This socket fastens a landing leg under one corner of a drone's body. Datum: the middle of four bolts, on the body's flat underside; x outward along the body's diagonal, y to the left of it seen from above, z up.

- Body bolts: M5 at x = ±16, y = ±38, each in a metal sleeve that reaches down to the underside. They end in press-in nuts with a 9 mm shank, 5 mm long, and a 16 mm flange on the lower side.
- Leg: 25 mm tube whose upper end is centred at (1, −14, −18). Going down it runs along (0.59, −0.15, −0.79).
- A 4.2 mm tapping screw enters the tube from the side, 40 mm from its end. The tube's hole for it faces (0.66, 0.66, 0.37).
- Landing at 3 g: 552 N upward on the leg. Braces lower down steady it.
- Wet, dusty, with farm chemicals.
- 500 a year.

The leg leans by about 37 degrees, so a flat flange and a slanting sleeve have to become one piece. Moulding in glass-filled nylon does that at 500 a year.

The flange is 5 mm thick, equal to the nuts' shanks, and has four 9 mm holes for them. The bolts then clamp metal on metal and the nylon does not creep loose.

The sleeve grips 55 mm of the tube, a little over two diameters. Its bore is 25.6 mm at the mouth and narrows to 25.1 mm at the floor, which releases the core. The tube keeps 0.6 mm of play at the mouth and 0.1 mm at its end, and the side screw draws it against the wall. The wall at the mouth is 2.7 mm.

The landing load goes through the tube's end into a 3 mm floor. Above the floor the body is hollow, so that it has no thick core to sink. Four ribs widen from the sleeve up to the flange and carry the leaning load out into it. One heads for the bolt at (−16, 38); the other three end between bolts, and the flange itself carries their load on.

The part in build123d (millimetres):

```python
"""Leg socket A. z runs up the leg, from the tube's end."""

import math
from build123d import *

CUT = Mode.SUBTRACT
KEEP = Mode.INTERSECT
UP, DOWN = (0, 0, 1), (0, 0, -1)
SIDES = (1, -1)
CLEAR = {3: 3.4, 4: 4.5, 5: 5.5, 6: 6.6}
ROOT_ANGLES = (-45, 45, 135, 225)
CORNER_R = 305
ROOT_Z = 514
FRAME_Z = 474
EAR_X = (-52, -20)
EAR_Y = 38
CORNER_NUT_D = 9
TRACK, SKID_Z, SKID_CORNER, LEG_OUT, LEG_FORE = 700, 27.5, 483, 21.5, 33.4
LEG_D = 25
LEG_TOP = 456
LEG_GRIP = 55
LEG_FLANGE = 5
LEG_SCREW = 40


def outline(points, radius=0, inset=0, plane=Plane.XY):
    """A polygon with rounded corners, drawn in by inset."""
    with BuildSketch(mode=Mode.PRIVATE) as flat:
        with BuildLine():
            Polyline(*points, close=True)
        make_face()
        if inset:
            offset(amount=-inset, kind=Kind.INTERSECTION)
        if radius:
            fillet(flat.vertices(), radius)
    return plane * flat.face()


def oblong(w, l, radius=0, at=(0, 0), plane=Plane.XY):
    return outline([(at[0] + sx * w / 2, at[1] + sy * l / 2) for sx, sy in ((1, 1), (-1, 1), (-1, -1), (1, -1))], radius, plane=plane)


def level(z):
    return Plane.XY.offset(z)


def rod(at, way, d, length, draft=0):
    """A round boss or hole that starts at a point and narrows by the draft."""
    plane = Plane(at, z_dir=way)
    return Solid.make_cone(d / 2, d / 2 - length * math.tan(math.radians(draft)), length, plane) if draft else Solid.make_cylinder(d / 2, length, plane)


def turned(profile, axis=Axis.Z):
    """A body of revolution from (radius, height) points."""
    plane = Plane.XZ if axis == Axis.Z else Plane.YX
    return Solid.revolve(outline(profile, plane=plane), 360, axis)


def slope(degrees):
    return math.tan(math.radians(degrees))


def leg_point(z):
    """The middle of the left front leg at a height."""
    return Vector(TRACK / 2 - (z - SKID_Z) * slope(LEG_OUT), -SKID_CORNER + (z - SKID_Z) * slope(LEG_FORE), z)


LEG_UP = (leg_point(LEG_TOP) - leg_point(SKID_Z)).normalized()
LEG_SIDE = Vector(0, 1, 0).cross(LEG_UP).normalized()
LEG_END = Plane(leg_point(LEG_TOP), x_dir=LEG_SIDE, z_dir=LEG_UP)
CORNERS = [Rot(0, 0, a) * Pos(CORNER_R, 0, ROOT_Z) for a in ROOT_ANGLES]
EAR_BOLTS = [(x, s * EAR_Y) for x in EAR_X for s in SIDES]


def leg_flange(depth=0):
    """The frame's underside, or a plane that far below it, as the leg socket sees it."""
    return Plane(LEG_END.location.inverse() * CORNERS[0] * Pos(0, 0, FRAME_Z - ROOT_Z - depth))


def leg_socket_holes(hand=1):
    flip = lambda v: (v.X, hand * v.Y, v.Z)
    bolts = [(flip(leg_flange().from_local_coords(p)), flip(-leg_flange().z_dir), CORNER_NUT_D, LEG_FLANGE) for p in EAR_BOLTS]
    return bolts + [((16.5, 0, -LEG_SCREW), (-1, 0, 0), CLEAR[4], 5)]


def leg_bore():
    return rod((0, 0, -LEG_GRIP), UP, LEG_D + 0.6, LEG_GRIP, 0.26)


hand = 1
drilled = True

rim = [leg_flange().from_local_coords(p) for p in ((-82, -30), (-62, -48), (-8, -48), (-8, 48), (-62, 48), (-86, 22))]
with BuildPart() as flange:
    extrude(leg_flange() * oblong(200, 200), LEG_FLANGE, dir=-leg_flange().z_dir)
    extrude(outline([(p.X, p.Y) for p in rim], 5), 100, both=True, mode=KEEP)
with BuildPart() as socket:
    add(turned([(0, -LEG_GRIP), (15.5, -LEG_GRIP), (16.5, -30), (18.5, 0), (22.4, 70), (0, 70)]))
    for a, reach in ((55, 49), (125, 31), (172, 29), (-20, 47)):
        add(Solid.make_loft([oblong(2, 2.2, at=(14.5, 0), plane=level(8 - LEG_GRIP)).outer_wire(), oblong(reach - 14, 4, at=(reach / 2 + 7, 0), plane=level(70)).outer_wire()], True).rotate(Axis.Z, a))
    split(bisect_by=leg_flange(1), keep=Keep.BOTTOM)
    add(flange.part)
    add([leg_bore(), rod((0, 0, 50), DOWN, 35, 47, 3.5)], mode=CUT)
    if drilled:
        add([rod(Vector(at) - Vector(way), way, d, depth + 1.01) for at, way, d, depth in leg_socket_holes()], mode=CUT)
    if hand < 0:
        mirror(about=Plane.XZ, mode=Mode.REPLACE)

result = socket.part
```
